Background: a silicone finger hangs from an air nipple on a metal base, and this part traps its heel. It has to come straight off backward so that an operator can change the finger. Depths run back from the base's flat plate; heights run up from that plate's lower edge.
- Heel: 18 mm wide, 19 deep, from 4.5 to 10.5 mm up. The nipple swells it to 19 mm wide until it is pressed in. Below it the neck is 15 mm wide and 17 deep. The rear corners of both are R4.5.
- Base's head: 17.8 mm wide, 18.8 deep, from 12.5 to 28 mm up. Its rear corners are chamfered by 4 mm.
- Air fitting and plug on the head's two sides, 9 mm across, 22 mm up and 9.5 deep. Another plug, equally wide, is in its back. They stay in place.
- Two M2.5 screws come through the plate, 2.4 mm up and 20 mm apart, and reach 6.5 mm in.
- The finger pulls down with 17 N under pressure.
- 1,600 a year.

The 17 N is small, but the heel must be held all round, so this is a stiff U in 6061, milled from bar. It is 25 mm wide, 28 high and 22 deep. The pocket is 18 mm wide, which leaves walls of 3.5 mm at the sides and 3 mm behind.

A lip 4.5 mm high fills the groove under the heel, with an opening of 15.2 mm for the 15 mm neck. It hooks under the heel on three sides; the base's plate closes the fourth.

The swollen heel has to be led in, so the pocket opens by 1 mm a side over its first 4 mm. The lip flares a little too, and its edges are R1, so no sharp edge meets the rubber.

Both side walls are cut away from the front, past the fittings, and a 9.5 mm window clears the rear plug. So the cover slides off with the air still connected. The M2.5 holes are tapped 7.5 mm deep, low down beside the neck.

The model, in build123d:

```python
"""Heel cover. x runs back, with the face of the base's plate at x = 2; z runs up from the plate's lower edge."""

import math
from build123d import *

PITCH = {2.5: 0.45, 3: 0.5, 4: 0.7, 5: 0.8, 6: 1.0}  # ISO metric coarse
FINGER_DEPTH = 21
HEEL_X = 2
HEEL_W = 18
HEEL_R = 4.5
NECK_W = 15
NECK_DEPTH = 19
LIP_H = 4.5
NIPPLE_X = (HEEL_X + FINGER_DEPTH) / 2
BLOCK_W = 25
COVER_H, COVER_BACK, COVER_R, COVER_EDGE_R, COVER_PLAY = 28, 24, 3, 1, 0.2
POCKET_FLARE, LIP_FLARE = (1, 4), (0.4, 2)  # the cover's mouth opens by so much a side, over such a length, and takes the heel that the nipple swells to 19
FLARE_BLEND, LIP_R = 5, 1  # no square edge meets the rubber
PORT_Z = 22
PORT_WINDOW = 9.5
CUTAWAY_X, CUTAWAY_Z = NIPPLE_X + PORT_WINDOW / 2, PORT_Z - PORT_WINDOW / 2
COVER_SCREW = 2.5
COVER_SCREW_Y = 10
COVER_SCREW_Z = 2.4
COVER_TAP = 7.5
COVER_DRILL = 9
DOWN = (Align.CENTER, Align.CENTER, Align.MAX)
SIDES = (1, -1)


def facing(point, normal):
    """The place on a face at point, with z along its outward normal."""
    return Plane(origin=point, z_dir=normal).location


def rounded(plane, corners):
    """A polygon on plane; a corner's third number is its radius."""
    with BuildSketch(plane) as outline:
        Polygon(*[c[:2] for c in corners], align=None)
        for u, v, *radius in corners:
            if any(radius):
                fillet(outline.vertices().sort_by_distance((u, v, 0))[0], radius[0])
    return outline.sketch


def drill(d, depth):
    """A drilled hole with its 118 degree point, at the current locations."""
    point = d / 2 / math.tan(math.radians(59))
    Cylinder(d / 2, depth, align=DOWN, mode=Mode.SUBTRACT)
    with Locations((0, 0, -depth)):
        Cone(0, d / 2, point, align=DOWN, mode=Mode.SUBTRACT)


def tap(d, depth, drilled, pitch=None):
    """A tapped hole at the current locations."""
    drill(d - (pitch or PITCH[d]), drilled)
    Cylinder(d / 2, depth, align=DOWN, mode=Mode.SUBTRACT)


def sink(d, depth):
    """A flat-bottomed hole at the current locations."""
    Cylinder(d / 2, depth, align=DOWN, mode=Mode.SUBTRACT)


def d_section(front, back, width, radius):
    """Corners of a section that is square at the front and rounded at the back."""
    return [(front, -width / 2), (back, -width / 2, radius), (back, width / 2, radius), (front, width / 2)]


def flared(back, width, flare, front=0):
    """Corners of an opening in the cover: a rounded section whose sides flare out toward its mouth, carried on to x = front."""
    wider, length = flare
    side = [(front, width / 2 + wider * (HEEL_X + length - front) / length, 0), (HEEL_X + length, width / 2, FLARE_BLEND), (back, width / 2, HEEL_R)]
    return [(x, -y, r) for x, y, r in side] + side[::-1]


COVER_POCKET, COVER_LIP = (FINGER_DEPTH, HEEL_W, POCKET_FLARE), (NECK_DEPTH + COVER_PLAY / 2, NECK_W + COVER_PLAY, LIP_FLARE)

with BuildPart() as cover:
    extrude(rounded(Plane.XY, d_section(HEEL_X, COVER_BACK, BLOCK_W, COVER_R)), COVER_H, dir=(0, 0, 1))
    rims = cover.edges().filter_by(Plane.XY)
    fillet([e for e in rims if e.center().X > HEEL_X + 1], COVER_EDGE_R)
    # Pocket for heel and head, above the lip that sits in the finger's groove
    extrude(rounded(Plane.XY.offset(LIP_H), flared(*COVER_POCKET)), COVER_H, dir=(0, 0, 1), mode=Mode.SUBTRACT)
    extrude(rounded(Plane.XY, flared(*COVER_LIP)), LIP_H, dir=(0, 0, 1), mode=Mode.SUBTRACT)
    fillet([e for e in cover.edges(Select.LAST).filter_by(Plane.XY) if e.center().X > HEEL_X + 0.1], LIP_R)
    # Cutaways and window: the cover slides off past fitting and plugs when a finger is changed
    with Locations((0, 0, CUTAWAY_Z)):
        Box(CUTAWAY_X, BLOCK_W, COVER_H, align=(Align.MIN, Align.CENTER, Align.MIN), mode=Mode.SUBTRACT)
    with Locations(facing((COVER_BACK, 0, PORT_Z), (1, 0, 0))):
        sink(PORT_WINDOW, COVER_BACK - NIPPLE_X)
    with Locations([facing((HEEL_X, s * COVER_SCREW_Y, COVER_SCREW_Z), (-1, 0, 0)) for s in SIDES]):
        tap(COVER_SCREW, COVER_TAP, COVER_DRILL)

result = cover.part
```
